A rubber bellows seals a moving rod where it passes through a machine's deck. Its flange lies on the deck and must be held down evenly all round, or slurry creeps under it.

Datum: the rod hole's axis, on the deck.

- Bellows flange: chloroprene, 86 mm outside and 2 mm thick, with four screw holes at x = ±26, y = ±26.
- Folds: 60 mm outside, rising straight from the flange and moving as the rod leans.
- Deck: 3 mm steel, with M4 threads under the four holes.
- Squeeze: a fifth of the flange's thickness, which takes about 0.6 MPa.
- Wet and alkaline; the bellows is replaced in service.
- Yearly need: 400.

Screw heads or loose washers would press at four points and let the rubber lift between them. A flat ring presses the whole flange.

I cut it by laser from 3 mm S235 and zinc it. The outside matches the flange at 86 mm. The bore is 62 mm, 1 mm clear of the folds all round, so the rubber rises free of the steel while nearly all the flange is covered.

Thickness decides how evenly it presses. The screws are 52 mm apart, and 0.6 MPa on a 12 mm band loads the ring with 7.2 N/mm. Between screws it then bows by a few hundredths of a millimetre, small against the 0.4 mm of squeeze. The four 4.5 mm holes keep at least 3.5 mm of metal on either side. Four M4 screws free it when the bellows is changed.

CAD program (CadQuery, mm):

```python
"""Boot ring. Squeezes the bellows' flange on the deck by a fifth. Its underside is at z = 0, which lies 1.6 above the deck."""

import cadquery as cq

DECK_T = 3.04
BOOT_D = 86
BOOT_SCREW = 26
BOOT_RING_BORE = 62
CLEAR = {3: 3.4, 4: 4.5, 5: 5.5, 6: 6.6, 8: 9, 10: 11}
SIGNS = (-1, 1)


def corners(x, y):
    return [(i * x, j * y) for i in SIGNS for j in SIGNS]


result = (
    cq.Workplane("XY")
    .circle(BOOT_D / 2)
    .circle(BOOT_RING_BORE / 2)
    .pushPoints(corners(BOOT_SCREW, BOOT_SCREW))
    .circle(CLEAR[4] / 2)
    .extrude(DECK_T)
)
```
